A thin door on a drone's battery box is shut by a captive thumb screw, which needs something solid to screw into at the box's back corner.

Datum: the inner corner between the shut door and the back wall, 93 mm above the floor.
- Thumb screw: M3, square to the door, 5 mm from the back wall, reaching 4.5 mm past the door's inner face.
- Back wall: 1.5 mm thick, with two 3.4 mm holes, 5 mm from the door and 8 mm above and below the datum. M3 × 8 screws come in from outside.
- Batteries slide past: stay within 10.5 mm of the back wall.
- Load: finger tightening and the door's rattle.
- Outdoor use; opened at every battery change.
- 150 a year.

Three threads in two directions fit into one small block, so there is no reason to mill a bracket. A piece of 10 × 10 mm aluminium 6061 bar is sawn 26 mm long, chamfered round one face, tapped in a jig and anodised.

The 10 mm section puts every thread in the middle of its face, 5 mm from both the door and the wall. It also stays inside the 10.5 mm that the batteries leave free. The thumb screw finds 4.5 mm of thread, nine turns of M3, which is ample for fingers.

The two wall screws sit 8 mm above and below it. That leaves 5 mm of metal between the crossing holes and keeps the block from turning as the thumb screw is tightened. All three holes go right through, so the taps clear their chips and water drains.

Batteries slide past with only 0.5 mm to spare, so a sharp edge could cut a battery's wrapping. The four edges of the face opposite the back wall therefore have a 1 mm chamfer.

The model, in FreeCAD:

```python
"""Door keeper, z up, with the origin in its middle: the door lies at x = -5 and the back wall at y = 5."""

import FreeCAD as App
import Part
from FreeCAD import Vector

KEEPER_L = 26
KEEPER_W = 10
KEEPER_T = 10
KEEPER_EDGE = 1  # chamfer round the face that batteries slide past
KEEPER_SCREWS = (-8, 8)


def hole(shape, at, along, d, depth):
    """A flat-bottomed hole from a point."""
    return shape.cut(Part.makeCylinder(d / 2, depth, at, along))


def cross_hole(shape, x, z, d, length=80):
    """A hole right through, along y."""
    return hole(shape, Vector(x, -length / 2, z), Vector(0, 1, 0), d, length)


keeper = Part.makeBox(KEEPER_W, KEEPER_T, KEEPER_L, Vector(-KEEPER_W / 2, -KEEPER_T / 2, -KEEPER_L / 2))
front_edges = [e for e in keeper.Edges if e.CenterOfMass.y < -KEEPER_T / 2 + 0.01]
keeper = keeper.makeChamfer(KEEPER_EDGE, front_edges)
keeper = hole(keeper, Vector(-KEEPER_W / 2, 0, 0), Vector(1, 0, 0), 3, KEEPER_W)
for z in KEEPER_SCREWS:
    keeper = cross_hole(keeper, 0, z, 3)

result = keeper
Part.show(result)
```
